In a robot's turning base, cables 52 mm across in their sleeve rise through the middle of a greased reducer, and this fixed part keeps the grease from them; 1,000 are needed a year. Heights run up from the lower face of the reducer's fixed carrier: the carrier has a 70 mm bore from 0 to 27 mm and a free 108 mm opening below, turning parts with a 74 mm bore follow up to 130 mm, and a lip seal for a 70 mm shaft sits in the turning head from 145 to 155 mm, under a passage of 74 mm that ends at 168 to 170 mm. The head turns half a circle each way at up to 180°/s.

The cables need more than 52 mm and the seal fixes 70 mm outside, so a 60 mm bore leaves a 5 mm wall. I turn the part from thick-walled C45 tube and grind the outside, because a seal lip needs a smooth track.

One outside diameter, 70.06 mm, serves both ends. It is a 0.06 mm press fit in the carrier and the running surface for the seal, and it clears the turning 74 mm bores by 2 mm. The price is that the seal's track is pushed through the press bore during fitting, so it must be looked over for scores afterwards.

A collar 76 mm across and 5 mm thick stops against the carrier's lower face and sets the height. A grinding wheel can't cut the corner above it sharp, and the radius left there could hold the collar off the carrier, so the wheel runs out in a relief groove in the tube, 2 mm wide and 0.3 mm deep. The tube reaches 168 mm, 13 mm past the seal. Its upper edge is chamfered by 1.5 mm inside, where the cables bend over it. Outside, a 1 mm chamfer at 45° would leave the end 68 mm across, while the lip, which opens downward to the grease and so toward the incoming tube, wants about 66 mm and a slope of 15 to 30°, or it can fold over and leak. So the tube ends in a smooth cone 2 mm deep and 5 mm long, which narrows it to 66 mm at 22° and starts 8 mm above the seal.

The model, in build123d:

```python
"""Cable tube."""

import math
from collections import namedtuple
from build123d import *

Ring = namedtuple("Ring", "circle angles thread")
Reducer = namedtuple("Reducer", "outside body flange spigot front case_screws grip output face rear bore nose output_screws through input")


def spaced(count, start=0):
    return tuple(start + 360 * k / count for k in range(count))


LEAD = 0.5
TIGHT = 0.03
S_REDUCER = Reducer(316, 262, 30, 23, 62, Ring(290, spaced(15), 12), 30, 230, 77, 23, 70, None,
                    (Ring(195, spaced(15), 12),), False, (100, -43, 50))
CABLE_TUBE_RADIUS = (S_REDUCER.bore + 2 * TIGHT) / 2
RELIEF, SEAL_CONE = (2, 0.3), (5, 2)  # length and depth: the grinding wheel's run-out at the collar, and the lead-in for the seal's lip
CABLE_TUBE = [(30, -5, 1), (38, -5, LEAD), (38, 0), (CABLE_TUBE_RADIUS - RELIEF[1], 0), (CABLE_TUBE_RADIUS - RELIEF[1], RELIEF[0]),
              (CABLE_TUBE_RADIUS, RELIEF[0]), (CABLE_TUBE_RADIUS, 168 - SEAL_CONE[0]), (CABLE_TUBE_RADIUS - SEAL_CONE[1], 168), (30, 168, 1.5)]


def chamfered(points):
    """The corners of a closed profile; one with a third number is chamfered by it."""
    corners = []
    for before, point, after in zip([points[-1], *points], points, [*points[1:], points[0]]):
        if len(point) == 2:
            corners.append(point)
            continue
        for other in (before, after):
            share = point[2] / math.dist(point[:2], other[:2])
            corners.append((point[0] + share * (other[0] - point[0]), point[1] + share * (other[1] - point[1])))
    return corners


profile = CABLE_TUBE

with BuildPart() as part:
    with BuildSketch(Plane.XZ):
        with BuildLine():
            Polyline(*chamfered(profile), close=True)
        make_face()
    revolve(axis=Axis.Z)

result = part.part
```
